A prosthetic arm is raised sideways by hand and must stay where it is put. Its hinge holds by friction alone, and this part is the rubbing surface.

- Axle: hardened stainless steel, 9.98 mm, turning with the arm.
- Housing: an aluminium eye with a 12 mm bore, 19.8 mm wide, with a 1 mm slit along one side. A screw closes the slit to set the friction.
- The arm's fork passes the eye with 0.1 mm on each side, and must not rub on this part.
- Holding torque up to 29 N m; slow moves by hand, many times a day, without lubrication.
- The grip should be even along the axle and must not score it.
- One in each arm, 25 arms a year.

Aluminium rubbing on steel would gall, so a bronze sleeve goes between them. Phosphor bronze runs dry on hardened steel, and wear falls on the cheap part.

At a friction of 0.15, 29 N m on a 5 mm radius needs 29 / (0.15 × 0.005) = 38.7 kN of total pressure round the axle. Spread over (π × 10 − 1) × 19 = 578 mm², without the 1 mm slit, that is 67 MPa, which the bronze carries.

The sleeve is turned and reamed to 9.98 mm, the axle's own size, with a 12 mm outside. The 1 mm wall bends easily, so the screw's force goes into the axle. A closed sleeve would resist the clamp as a hoop, so it is slit 1 mm wide along its whole length. The slit is set in line with the eye's.

It is 19 mm long and sits 0.4 mm inside the eye at each end, so the fork never touches it. Small outside chamfers lead it into the bore.

The model, in build123d:

```python
"""Friction bush."""

import math
from build123d import *

AXLE_D = 10
BUSH_D = 12
LEAD_IN = 0.3


def outline(points, plane=Plane.XY):
    """A face through points (u, v[, corner]): a positive corner is a chamfer, a negative one a radius."""
    edges, ends = [], []
    for before, here, after in zip(points[-1:] + points[:-1], points, points[1:] + points[:1]):
        p, corner = Vector(*here[:2]), here[2] if len(here) > 2 else 0
        a, b = (Vector(*before[:2]) - p).normalized(), (Vector(*after[:2]) - p).normalized()
        opening = math.radians(a.get_angle(b)) / 2
        reach = corner if corner >= 0 else -corner / math.tan(opening)
        ends.append((p + a * reach, p + b * reach, p + (a + b).normalized() * -corner * (1 / math.sin(opening) - 1) if corner < 0 else None))
    for (start, end, crown), (following, _, _) in zip(ends, ends[1:] + ends[:1]):
        if crown is not None:
            edges.append(Edge.make_three_point_arc(start, crown, end))
        edges += [Edge.make_line(p, q) for p, q in ((start, end), (end, following))[crown is not None:] if (q - p).length > 1e-6]
    face = Face(Wire(edges))
    return plane * (face if face.normal_at().Z > 0 else -face)


def turn(points, mode=Mode.ADD):
    """Revolves an outline of (radius, z[, corner]) about Z."""
    revolve(outline(points, Plane.XZ), Axis.Z, mode=mode)


def raise_from(face, z0, z1, mode=Mode.ADD):
    """Extrudes a face of the XY plane between two heights."""
    extrude(Pos(0, 0, z0) * face, z1 - z0, dir=(0, 0, 1), mode=mode)


def rectangle(xs, ys, radius=0):
    return outline([(x, y, -radius) for x, y in ((xs[0], ys[0]), (xs[1], ys[0]), (xs[1], ys[1]), (xs[0], ys[1]))])


def block(xs, ys, zs, mode=Mode.ADD, radius=0):
    """A box between limits, with round upright corners if it has a radius."""
    raise_from(rectangle(xs, ys, radius), *zs, mode)


def both(size):
    return -size / 2, size / 2


FRICTION_BUSH, SLIT = [(AXLE_D / 2 - 0.01, -9.5), (BUSH_D / 2, -9.5, LEAD_IN), (BUSH_D / 2, 9.5, LEAD_IN), (AXLE_D / 2 - 0.01, 9.5)], 1

with BuildPart() as bush:
    turn(FRICTION_BUSH)
    block(both(SLIT), (0, BUSH_D), both(20), Mode.SUBTRACT)

result = bush.part
```
